This pinion takes the output of a worm reducer to the last gear of a stair climber's drive. Measure along its axis from the gear-side end of the reducer's hollow shaft.

The hollow shaft is 25 mm in bore and 92 mm long, with a keyway for an 8 x 7 key. From its far end a washer and an M10 screw can pull the pinion in. The mating gear has 55 teeth of module 2 at 20 degrees, and its 20 mm face lies from 13 to 33 mm beyond the datum. The centre distance is 72 mm.

The torque is 36 N·m in lasting use and 64 N·m for seconds, in both directions, at 40 rpm. The pair runs in grease in a closed case. Quantity: 150 a year.

A centre distance of 72 mm with 55 teeth of module 2 leaves 17 teeth. So small a pinion couldn't be bored for a 25 mm shaft, as its root circle is only 29 mm. I therefore make teeth and shank in one piece, turned, hobbed and hardened in 42CrMo4.

The teeth are 22 mm wide, 1 mm over the gear at each side. Behind them a 28 mm neck stays below the root, so the hob can run out, and its shoulder seats on the hollow shaft. The 25 mm shank is 91.5 mm long, 0.5 short of the far end, so the M10 screw clamps on the hollow shaft and not on the shank.

At 64 N·m the tooth force is 64 / 0.017 / cos 20 = 4.0 kN. Acting 23 mm beyond the hollow shaft, it bends the shank to 60 MPa. The 45 mm key bears 5,120 / (37 x 3) = 46 MPa.

CAD program (CadQuery, mm):

```python
"""Pinion, along Z with its teeth toward +Z; the gear-side end of the hollow shaft, the brief's datum, lies at z = 39."""

import math
import cadquery as cq

PITCH = {3: 0.5, 4: 0.7, 5: 0.8, 6: 1, 8: 1.25, 10: 1.5}
BREAK = 0.5  # lead-in chamfers


def sin(degrees):
    return math.sin(math.radians(degrees))


def cos(degrees):
    return math.cos(math.radians(degrees))


def tan(degrees):
    return math.tan(math.radians(degrees))


def polar(centre, radius, angle):
    return centre[0] + radius * cos(angle), centre[1] + radius * sin(angle)


MODULE = 2
PINION_TEETH = 17
BACKLASH = 0.15
WORM_FACE = 43.5
WORM_HALF = 46
CASE_Y = 36.5
WORM_Y = CASE_Y - WORM_FACE
GEAR_Y = 52
KEY = (8, 7, 4)  # DIN 6885: width, height, depth in the shaft
PINION_KEY_L = 45
PINION_D = 25
PINION_NECK = 28
PINION_W = 22
PINION_TAP = 19


def turn(points):
    """Revolves a section through corners (r, z) about Z."""
    return cq.Workplane("XZ").polyline(points).close().revolve(360, (0, 0), (0, 1))


def drill_point(d):
    return d / 2 / tan(59)


def tap_depths(m, depth):
    """For a thread of that depth: how far the tap and the drill go."""
    return depth + PITCH[m], depth + 3 * PITCH[m]


def tapped(m, depth):
    """The cutter for a blind tapped hole, from the origin along +Z."""
    core, (thread, deep) = m - PITCH[m], tap_depths(m, depth)
    return turn([(0, -1), (m / 2, -1), (m / 2, thread), (core / 2, thread), (core / 2, deep), (0, deep + drill_point(core))])


def involute_gear(teeth, z):
    """The outline of a spur gear at height z with a tooth on +X, pressure angle 20 degrees."""
    pitch = MODULE * teeth / 2
    base, tip, root = pitch * cos(20), pitch + MODULE, pitch - 1.25 * MODULE

    def roll(r):
        a = math.acos(min(base / r, 1))
        return math.degrees(math.tan(a) - a)

    def half(r):
        return math.degrees((math.pi * MODULE / 2 - BACKLASH) / 2 / pitch) + roll(pitch) - roll(r)

    low = root + 0.3 * MODULE
    radii = [low + (tip - low) * k / 5 for k in range(6)]
    foot = half(low) + math.degrees(0.25 * MODULE / root)
    gear = cq.Workplane("XY", origin=(0, 0, z)).moveTo(*polar((0, 0), root, -foot))
    for k in range(teeth):
        a = 360 * k / teeth

        def at(r, angle):
            return polar((0, 0), r, a + angle)

        gear = (
            gear.lineTo(*at(low, -half(low)))
            .spline([at(r, -half(r)) for r in radii[1:]], includeCurrent=True)
            .threePointArc(at(tip, 0), at(tip, half(tip)))
            .spline([at(r, half(r)) for r in radii[-2::-1]], includeCurrent=True)
            .lineTo(*at(root, foot))
            .lineTo(*at(root, 360 / teeth - foot))
        )
    return gear.close()


def key_seat(d, key, middle, length):
    """The floor of a round-ended seat for a key in the +X side of a shaft along Z, to be cut outward from there."""
    return cq.Workplane("YZ", origin=(d / 2 - key[2], 0, middle)).slot2D(length, key[0], 90)


PINION_Z, PINION_KEY_Z = (WORM_Y - WORM_HALF + 0.5, WORM_Y + WORM_HALF, GEAR_Y - 1, GEAR_Y - 1 + PINION_W), 10

end, shoulder, teeth, face = PINION_Z
shaft = turn([
    (0, end),
    (PINION_D / 2 - BREAK, end),
    (PINION_D / 2, end + BREAK),
    (PINION_D / 2, shoulder),
    (PINION_NECK / 2, shoulder),
    (PINION_NECK / 2, teeth),
    (0, teeth),
])

result = (
    shaft
    .union(involute_gear(PINION_TEETH, teeth).extrude(face - teeth))
    .cut(key_seat(PINION_D, KEY, PINION_KEY_Z, PINION_KEY_L).extrude(PINION_D))
    .cut(tapped(10, PINION_TAP).translate((0, 0, end)))
)
```
